- Needed: 200,000 a year, one in each Y-shaped solar cable junction. It must be flame-retardant.
- Job: stiffen and insulate a welded splice at 1,500 V DC, and carry the soft skin moulded over it next.
- Datum: the crossing of the three lead axes, in one plane; the branch lies 45° off the through lead, and the common lead runs opposite the through lead.
- It encloses a silicone-sealed splice, 7.8 mm across on through and common leads and 7.4 mm on the branch. The silicone ends 16 mm out on through and branch, 24 mm on the common lead. Beyond it run 5.7 mm sheaths.
- The skin is a polyolefin-based elastomer and must fuse to this part. Its outside is 19.6 mm across at the crossing (branch 19) and 15 mm at 42.5 mm out.
- The splice must stay centred in this part's tool, and this part in the skin's tool.
- An 80 N pull on a lead must not part skin and core.

Polypropylene fuses to an olefin-based skin and is stiff enough to keep bending away from the weld, so the body is flame-retardant PP, injection moulded round the sealed splice.

Each arm is 36 mm long, which takes it 12 mm or more past the silicone on every lead. It tapers from 13.6 mm (branch 12.6) to 11 mm. Apart from the pin holes, the wall over the silicone is 2.6 to 2.9 mm at the crossing and never under 1.8 mm, at the far end of the common lead's seal.

Two rings per arm stand 0.8 mm proud and key the skin, so that a pull doesn't rest on the fused surface alone.

Molten plastic would push the splice aside. Four pairs of 4 mm pins therefore hold it in the tool, and the holes they leave are filled by the skin. For the next tool, four pips on each arm, 25 mm out, end 0.4 mm under the skin's surface. They don't touch the tool while the body is central, but stop it there once it has strayed 0.4 mm, which still leaves about 2.8 mm of skin over the arm beside them. A pip that touches gets no skin over its tip and shows as a bare spot, but it is solid PP down to the arm, so the splice stays covered.

The model, in OpenSCAD:

```openscad
// Inner mould.

$fn = 48;

DRAFT = 1;
ROOT_R = 0.4;
BRANCH_ANGLE = 45;
CABLE_D = 5.7;  // IEC 62930 solar cable, 4 mm2, cross-linked
ARM_DS = [19.6, 19, 19.6];
ARM_END_D = 15;
ARM_L = 42.5;
INNER_DS = [13.6, 12.6, 13.6];
INNER_D = 11;
INNER_L = 36;
KEY_D = 12.6;
KEY_W = 1.5;
KEYS_AT = [28.5, 32.5];
CRADLE_D = 4;
CRADLES_AT = [[13], [13], [3, 20]];
PIP_D = 3.4;
PIP_TIP_D = 2.2;
PIP_AT = 25;
PIP_SKIN = 0.4;
BARED = [8, 8, 16];
COAT_DS = [7.8, 7.4, 7.8];
COAT_LAP = 8;

THROUGH = 0;
BRANCH = 1;
COMMON = 2;
HEADINGS = [180, 180 - BRANCH_ANGLE, 0];
ARC_STEPS = 3;
PIN_FN = 24;  // facets round the pips and the cradle pins

function unit(v) = v / norm(v);

// The arc of radius r that rounds corner q between its neighbours p and n.
function arc(p, q, n, r) =
    let (
        u = unit(p - q),
        v = unit(n - q),
        half = acos(u * v) / 2,
        centre = q + unit(u + v) * r / sin(half),
        from = q + u * r / tan(half) - centre,
        turn = (cross(u, v) > 0 ? -1 : 1) * (180 - 2 * half),
        start = atan2(from[1], from[0])
    )
    [for (i = [0 : ARC_STEPS])
        let (a = start + turn * i / ARC_STEPS)
        centre + r * [cos(a), sin(a)]];

// A solid of revolution about z from [diameter, z] corners; a third number rounds the corner.
module turned(profile) {
    count = len(profile);
    corners = [for (c = profile) [c[0] / 2, c[1]]];
    rotate_extrude()
        polygon([for (i = [0 : count - 1])
            each len(profile[i]) == 3
                ? arc(corners[(i + count - 1) % count], corners[i], corners[(i + 1) % count], profile[i][2])
                : [corners[i]]]);
}

// The frame of a lead: z runs out along it from the splice, y points up.
module lead(i) {
    rotate([0, 0, HEADINGS[i]]) rotate([90, 0, 0]) children();
}

// A profile turned end for end, without its corner at z = 0.
function reversed(profile) =
    [for (i = [len(profile) - 1 : -1 : 1])
        let (c = profile[i])
        len(c) == 3 ? [c[0], -c[1], c[2]] : [c[0], -c[1]]];

// The through and common leads lie in line and are turned as one; the branch starts inside them.
module joined(profiles) {
    lead(COMMON) turned(concat(reversed(profiles[THROUGH]), profiles[COMMON]));
    lead(BRANCH) turned(concat([[0, 0]], profiles[BRANCH]));
}

// The room for a lead: its coated splice, then its sheath.
function coated_lead(i, length = 2 * ARM_L) =
    let (d = COAT_DS[i], end = BARED[i] + COAT_LAP)
    [[d, 0], [d, end, ROOT_R], [CABLE_D, end], [CABLE_D, length], [0, length]];

// An arm along z, with two rings that key the overmould.
function inner_arm(d) = concat(
    [[d, 0]],
    [for (z = KEYS_AT) each [
        [INNER_D, z, ROOT_R],
        [KEY_D, z + 0.1],
        [KEY_D, z + KEY_W - 0.1],
        [INNER_D, z + KEY_W, ROOT_R]
    ]],
    [[INNER_D, INNER_L - 0.5], [CABLE_D - 1, INNER_L], [0, INNER_L]]
);

// Four pips that keep an arm within PIP_SKIN of centre in the overmould's tool.
module pips(outer_d) {
    cavity_d = outer_d - (outer_d - ARM_END_D) * pow(PIP_AT / ARM_L, 2);
    foot = INNER_D / 2 - 0.5;
    for (a = [0 : 90 : 270])
        rotate([0, 0, a])
            translate([foot, 0, PIP_AT])
                rotate([0, 90, 0])
                    cylinder(h = cavity_d / 2 - PIP_SKIN - foot, r1 = PIP_D / 2, r2 = PIP_TIP_D / 2, $fn = PIN_FN);
}

// The holes are left by four pairs of cradle pins that hold the splice in the tool; the overmould fills them.
module cradles() {
    end_d = CRADLE_D + 2 * INNER_D * tan(DRAFT);
    for (i = [0 : 2], z = CRADLES_AT[i])
        rotate([0, 0, HEADINGS[i]])
            translate([0, -z, 0])
                turned([[0, -INNER_D], [end_d, -INNER_D], [CRADLE_D, 0], [end_d, INNER_D], [0, INNER_D]], $fn = PIN_FN);
}

difference() {
    union() {
        joined([for (d = INNER_DS) inner_arm(d)]);
        for (i = [0 : 2])
            lead(i) pips(ARM_DS[i]);
    }
    union() {
        joined([for (i = [0 : 2]) coated_lead(i)]);
        cradles();
    }
}
```
